I need a removable piece that holds a spring-loaded valve in a cream outlet, lets whipped cream past, and comes out by hand for washing.

Heights count upwards from the outlet body's lower end, on its axis. The body is tapped M16 × 1, 10 mm deep, with a 15 mm chamber above. The valve's spring is 8 mm across, of 0.7 mm wire, and must be supported at height 8. The valve is of acetal; its stem is 3.8 mm across and reaches down to height 3 when shut. A 6 mm shoulder on it stands at height 11, and your part must stop it after 3 mm of travel. The nozzle screws on over the body and leaves a space 20.6 mm across below it, down to a ledge at −5.5, where its bore narrows to 16 mm.

Spring force is 3 to 6 N; flow is up to 47 cm³/s, at 1 to 8 °C. Cream and disinfectant touch it. Quantity 1,500 a year.

The piece is a guide, a stop, a spring seat and a strainer-like passage in one. It is turned from acetal copolymer, since alkali attacks the homopolymer, and carries a few newtons easily. On the stem, which is acetal too, it wears faster than it would on steel, but the side load is slight and cream wets the pair. It takes alkaline cleaners and quaternary ammonium disinfectants; chlorine and peracetic acid attack it, so the machine's instructions must rule them out.

An M16 thread part 8 mm long brings its upper face to the height that spring and valve need. A relief 2 mm wide lets the thread run up to the head.

The head is 18 mm across and 5 mm thick, enough for fingers once the nozzle is off. With the nozzle on, 0.5 mm remains below it, so it can't unscrew by more than half a turn.

A 4 mm hole guides the stem over 5 mm when shut and 8 mm when open. Round it, six 2.5 mm holes on a 9.5 mm circle give 29 mm² for the cream. They start 3.5 mm from the axis, so the open valve's 6 mm shoulder clears them and the spring covers only their inner edge.

CAD program (OpenSCAD, mm):

```openscad
// Outlet insert.

$fn = 96;

VALVE_STEM = 4;
INSERT_D = 18;
INSERT_T = 5;
INSERT_HOLE = 2.5;
INSERT_PCD = 9.5;
INSERT_THREAD = 16;
INSERT_L = 8;
INSERT_RELIEF = [14.5, 2];  // diameter, height

// [diameter, z]
INSERT_PROFILE = [
    [0, INSERT_L],
    [INSERT_THREAD - 1.4, INSERT_L],
    [INSERT_THREAD, INSERT_L - 0.7],
    [INSERT_THREAD, INSERT_RELIEF[1]],
    [INSERT_RELIEF[0], INSERT_RELIEF[1]],
    [INSERT_RELIEF[0], 0],
    [INSERT_D, 0],
    [INSERT_D, -INSERT_T],
    [0, -INSERT_T]
];

eps = 0.01;

module through_hole(d) {
    translate([0, 0, -INSERT_T - eps])
        cylinder(d = d, h = INSERT_T + INSERT_L + 2 * eps);
}

module insert() {
    difference() {
        rotate_extrude()
            polygon([for (p = INSERT_PROFILE) [p[0] / 2, p[1]]]);

        through_hole(VALVE_STEM);

        for (i = [0:5])
            rotate([0, 0, i * 60])
                translate([INSERT_PCD / 2, 0, 0])
                    through_hole(INSERT_HOLE);
    }
}

insert();
```
